Front housing of a hand-held pipette; it also stops the thumb-operated ejector. Heights count from the body's two screw holes, depths forwards from the flat seam with the body.
- Seam: heights -6.8 to 3.7; behind it the body's top rises on at 18°. Holes 1.9 mm, 3.5 mm either side of centre, for 1.7 x 6 tapping screws that reach 4.5 mm past the seam. Two 2 mm cable ducts 4 mm below them, sealed by 2 x 1 rings.
- Ejector head: hollow 11.5 mm wide, reaching depth 8.35. Its roof slopes 18°, rising backwards, to height 16 at the seam. Stop it after 4 mm, against 45 N at depth 5.3.
- Window 11.4 x 44.3 x 1.1 mm, centred at -23.1, face at depth 9.3. Two rails on its back, 1.05 mm wide and 10.25 mm over both, reach 1.45 mm to the board and hold it down.
- Behind it a display 8 x 34 x 1.2 mm, centred at -26.7, and a board 10.1 x 37 x 0.8 mm, centred at -21.5, front at depth 6.75, with 2.2 mm for parts behind.
- Side key 6 x 1.6 mm at -13.8, depth 4.8; its inner flange, 7.6 x 2.1 x 1 mm, stays captive.
- Wiping with water and ethanol; 4,000 a year.

Window, display and board all enter from the front, so the housing is a tray open to that side, moulded in PEI. It is 13.5 mm wide at the front, with side walls of about 1.6 mm and a 1 mm floor. The floor's edges are rounded inside at 0.65 mm. Small ledges carry the board from behind. The key's hole needs a slide in the mould, and a seat inside takes its flange.

A hollow block, 10.7 mm wide, rises from the top into the ejector head. Its sloping top lies 4 mm below the head's roof. The 45 N push levers the housing over the seam's lower edge, 6.8 mm below the screws: 45 x 5.3 / 6.8 = 35 N, or 18 N a screw. Each screw gets a 1.4 mm pilot hole, 5.1 mm deep.

Round each duct a gland 0.75 mm deep squeezes the 1 mm ring by a quarter. Below the seam the tray hangs free, 2.7 mm off the body.

CAD program (build123d, mm):

```python
"""Display housing. Z = 0 lies 65.3 mm below the screw holes, Y = 0 lies 9.4 mm behind the seam, and the front faces -Y."""

from math import radians, tan
from build123d import *

DRAFT = 0.6
LEAN = tan(radians(DRAFT))
EJECT = 4
SLOPE = 18
FRONT = -18.7
CLIP_BACK = -12.1
SEAM_Y = -9.4
CLIP_W, CLIP_BOTTOM, CLIP_CORNER, CHIN, BRIDGE = 13.5, 10.5, 5, 2, 58.5
BODY_TOP = 66
HEAD_TOP = 79.6
CROWN = 90
BLOCK_W, BLOCK_FRONT, BLOCK_BACK = 10.7, -17.45, -7.8
WINDOW_W, WINDOW_BOTTOM, WINDOW_TOP, WINDOW_T = 11.5, 20, 64.4, 1.1
HEAD_WALL = 1.3
PILOT = 1.4
CLIP_SCREW_X = 3.5
CLIP_SCREW_Z = 65.3
DUCT_X = 3.5
DUCT_Z = 61.3
DUCT_D = 2
DUCT_GLAND = 0.75
BOARD_T = 0.8
TRAY_W = 10.4
TRAY_FLOOR = CLIP_BACK - 1
TRAY_ENDS = (21.3, 62.5)
BOARD_L = 37
BOARD_Z = 43.8
ROOT_R = 0.65  # rounds the edges of the tray's floor inside
DISPLAY_T = 1.2
DISPLAY_Y = FRONT + WINDOW_T + DISPLAY_T
BOARD_Y = DISPLAY_Y + 0.25
KEY_Z = 51.5
KEY_L = 6
KEY_W = 1.6
KEY_Y = (BOARD_Y + BOARD_T + TRAY_FLOOR) / 2


def across(*profile, width=30):
    """A prism along X through (y, z) points."""
    with BuildPart() as solid:
        with BuildSketch(Plane.YZ):
            Polygon(*profile, align=None)
        extrude(amount=width / 2, both=True)
    return solid.part


def drafted(plane, centre, width, height, start, end, radius=0, draft=DRAFT):
    """A rectangle of that size at start, growing by the draft until end, both along the plane's normal."""
    grow = abs(end - start) * tan(radians(draft))
    with BuildPart() as solid:
        for level, more in ((start, 0), (end, grow)):
            with BuildSketch(plane.offset(level)), Locations(centre):
                size = (width + 2 * more, height + 2 * more)
                RectangleRounded(*size, radius + more) if radius else Rectangle(*size)
        loft(ruled=True)
    return solid.part


def along_y(width, heights, start, end, x=0, radius=0, draft=DRAFT):
    """A drafted pocket or rib from y = start to y = end."""
    return drafted(Plane.XZ, (x, sum(heights) / 2), width, heights[1] - heights[0], -start, -end, radius, draft)


def pin_y(diameter, z, start, end, x=0):
    """A cylinder from y = start to y = end."""
    return Solid.make_cylinder(diameter / 2, end - start, Plane((x, start, z), z_dir=(0, 1, 0)))


def on_slope(height, y):
    return y, height + (y - FRONT) * tan(radians(SLOPE))


def layer(low, high, start, end):
    """What lies between two sloping planes, from y = start to y = end."""
    return across(on_slope(low, start), on_slope(low, end), on_slope(high, end), on_slope(high, start))


def tray_core():
    """The window's rebate and the tray for display and board"""
    width, ledge, rib, low = TRAY_W - 0.1, BOARD_Y + BOARD_T, BOARD_Y + 0.3, BOARD_Z - BOARD_L / 2
    with BuildPart() as core:
        for ends in ((TRAY_ENDS[0], low - 1.1), (low - 0.1, TRAY_ENDS[1])):  # a rib between them stops the board
            add(along_y(width, ends, TRAY_FLOOR, FRONT, radius=ROOT_R + 0.05))
        fillet(core.edges().group_by(Axis.Y)[-1], ROOT_R)
        add(along_y(width + 2 * (TRAY_FLOOR - rib) * LEAN, (low - 2, low + 1), rib, FRONT))
        add(along_y(2, (KEY_Z - KEY_L / 2 - 1, KEY_Z + KEY_L / 2 + 1), TRAY_FLOOR, FRONT, x=1 - width / 2))  # seat for the key's flange
        add(along_y(WINDOW_W + 0.1, (WINDOW_BOTTOM - 0.05, WINDOW_TOP + 0.05), FRONT + WINDOW_T, FRONT - 1, radius=1.05))
        for x in (-TRAY_W / 2, TRAY_W / 2):
            for z in (low + 0.5, BOARD_Z, low + BOARD_L - 4.5):
                add(along_y(1.4, (z - 1.2, z + 1.2), ledge, CLIP_BACK, x=x), mode=Mode.SUBTRACT)
    return core.part


def clip_cores():
    """The hollows behind chin and block, and the pilot holes and sealed ducts in the bridge"""
    seam = on_slope(BODY_TOP, SEAM_Y)[1]
    cores = [
        along_y(CLIP_W - 2.8, (CLIP_BOTTOM + 1.4, TRAY_ENDS[0] - 1.3), FRONT + 2.6, SEAM_Y, radius=3.3),
        along_y(BLOCK_W - 2.4, (seam + 0.3, CROWN), BLOCK_FRONT + 1.3, 0) & layer(0, HEAD_TOP - 2 * HEAD_WALL - EJECT, FRONT, 0),
        along_y(2.6, (TRAY_ENDS[1] + 1.3, seam - 1.1), BLOCK_FRONT + 1.8, 0, radius=0.5),
    ]
    for side in (-1, 1):
        cores.append(pin_y(PILOT, CLIP_SCREW_Z, SEAM_Y - 5.1, 0, x=CLIP_SCREW_X * side))
        cores.append(pin_y(DUCT_D, DUCT_Z, TRAY_FLOOR - ROOT_R, 0, x=DUCT_X * side) + pin_y(DUCT_D + 2.4, DUCT_Z, SEAM_Y - DUCT_GLAND, 0, x=DUCT_X * side))
    return cores


def key_hole():
    return drafted(Plane.YZ, (KEY_Y, KEY_Z), KEY_W + 0.2, KEY_L + 0.2, -TRAY_W / 2 + 0.2, -12, 0.7)


with BuildPart() as housing:
    with BuildSketch(Plane.XZ.offset(-FRONT)) as face:
        with Locations((0, CLIP_BOTTOM)):
            Rectangle(CLIP_W, HEAD_TOP, align=(Align.CENTER, Align.MIN))
        fillet(face.vertices().group_by(Axis.Y)[0], CLIP_CORNER)
    extrude(amount=FRONT - SEAM_Y, taper=-DRAFT)
    with BuildSketch(Plane.YZ):
        with BuildLine():
            chin = (FRONT + CHIN, CLIP_BOTTOM - 0.5)
            TangentArc((FRONT, WINDOW_BOTTOM - 0.5), chin, tangent=(0, -1))
            Polyline(chin, (CLIP_BACK, chin[1]), (CLIP_BACK, BRIDGE - 3.5))
            TangentArc((CLIP_BACK, BRIDGE - 3.5), (SEAM_Y, BRIDGE), tangent=(0, 1))
            Polyline((SEAM_Y, BRIDGE), on_slope(BODY_TOP, SEAM_Y), (FRONT, BODY_TOP), (FRONT, WINDOW_BOTTOM - 0.5))
        make_face()
    extrude(amount=CLIP_W, both=True, mode=Mode.INTERSECT)
    fillet([e for f in housing.faces() if f.normal_at().Y < -0.9 for e in f.edges() if abs(e.center().Z - WINDOW_BOTTOM + 0.5) > 0.01], 0.4)
    with BuildPart() as block:  # the head slides down over this block like a cap, and lands on it
        add(along_y(BLOCK_W, (BODY_TOP, CROWN), BLOCK_FRONT, BLOCK_BACK))
        fillet(block.edges().group_by(Axis.Y)[0].sort_by(Axis.X)[::3], 0.4)
        add(layer(BODY_TOP - 1, HEAD_TOP - HEAD_WALL - EJECT, FRONT, 0), mode=Mode.INTERSECT)
        add(layer(0, BODY_TOP + 0.4, SEAM_Y, 0), mode=Mode.SUBTRACT)
        add(across(on_slope(BODY_TOP, FRONT), on_slope(BODY_TOP, BLOCK_FRONT + 0.6), (BLOCK_FRONT + 0.6, BODY_TOP + 1.1), (FRONT, BODY_TOP + 1.15)), mode=Mode.SUBTRACT)  # groove at its foot
    add([tray_core(), *clip_cores(), key_hole()], mode=Mode.SUBTRACT)

result = housing.part
```
